Four a year, two in each powered leg. The part is the wall between a strain-wave gear and its motor; it carries the rotor's front bearing and keeps grease out of the windings.

Heights run from the ring gear's end face toward the motor. The ring gear lies in an 85 mm bore that runs on past this part, with twelve M3 screws on 79 mm that come through the motor housing, whose face is at 4 mm, and on through this part. The spinning cam and the 63 mm cup end level with the ring gear's face. A 70 x 1 O-ring seals that joint. The bearing is 17 x 26 x 5 and lies at 6 to 11 mm; a 17 x 23 x 3 lip seal lies at 1.8 to 4.8 mm. The windings start at 6 mm, with a 44 mm bore. The rotor starts at 10.5 mm, with a 30 mm bore. The cam thrusts with 160 N either way.

What matters is that the bearing runs true to the ring gear. So the piece is turned from 7075-T6, with outer pilot, bearing seat and seal seat finished in one chucking. The pilot is 84.99 mm, to centre in the same 85 mm bore as the gear.

It is a 4 mm flange with a hub inside the windings. A recess 0.8 mm deep and 72 mm across does two jobs: it seats the O-ring, and it keeps the wall off the spinning cam and cup. The hub is 32 mm across and drops to 29 mm for its last millimetre, where it enters the rotor's bore with 0.5 mm to spare all round.

The bearing seat is 26.02 mm, a slide fit for bonding, since the thrust comes both ways and a shoulder holds only one. The seal has its own 23 mm seat below that shoulder, over a 1 mm lip.

The part in CadQuery (millimetres):

```python
"""Bearing shield. The wall between motor and gear; its bearing is bonded in, and takes the wave generator's 160 N of thrust both ways.

z points toward the motor, and the ring gear's end face is at z = 1, so each z here is 1 mm more than the brief's height."""

import cadquery as cq

LEAD_IN = 0.5
RING_D = 85
RING_FACE = 1
RING_PCD = 79
GLAND_D = 72
GLAND_DEPTH = 0.8
BEARING_D = 26
BEARING_W = 5
SHOULDER_D = 19.5
HUB_D = 32
FRONT_BEARING = 7
SEAL_D = 23
SEAL_SEAT = 2.8
HUB_NOSE = (29, 11)
SHIELD_TOP = 5
TIGHT = 0.02
CENTRING = 0.01  # on a diameter: the clearance of the pilots that centre the wave generator in the ring gear
CLEAR = 3.4  # M3 ring gear screws


def half_section(*steps):
    """The section of a round piece from its corners (diameter, z) or (diameter, z, chamfer)."""
    points, ring = [], [cq.Vector(s[0] / 2, s[1]) for s in steps]
    for k, step in enumerate(steps):
        here = ring[k]
        if len(step) > 2:
            for other in (ring[k - 1], ring[(k + 1) % len(ring)]):
                points.append(here + (other - here).normalized() * step[2])
        else:
            points.append(here)
    return [(p.x, p.y) for p in points]


gland, top = RING_FACE + GLAND_DEPTH, FRONT_BEARING + BEARING_W
section = half_section(
    (SHOULDER_D, gland),
    (GLAND_D, gland),
    (GLAND_D, RING_FACE),
    (RING_D - CENTRING, RING_FACE, LEAD_IN),
    (RING_D - CENTRING, SHIELD_TOP, 0.3),
    (HUB_D, SHIELD_TOP),
    (HUB_D, HUB_NOSE[1], 0.3),
    HUB_NOSE,
    (HUB_NOSE[0], top, 0.3),
    (BEARING_D + TIGHT, top, LEAD_IN),
    (BEARING_D + TIGHT, FRONT_BEARING),
    (SEAL_D, FRONT_BEARING, 0.3),
    (SEAL_D, SEAL_SEAT),
    (SHOULDER_D, SEAL_SEAT),
)

result = (
    cq.Workplane("XZ")
    .polyline(section)
    .close()
    .revolve(360, (0, 0, 0), (0, 1, 0))
    # ring gear screws
    .copyWorkplane(cq.Workplane("XY", origin=(0, 0, SHIELD_TOP)))
    .polarArray(RING_PCD / 2, 15, 360, 12)
    .hole(CLEAR, SHIELD_TOP - RING_FACE)
)
```
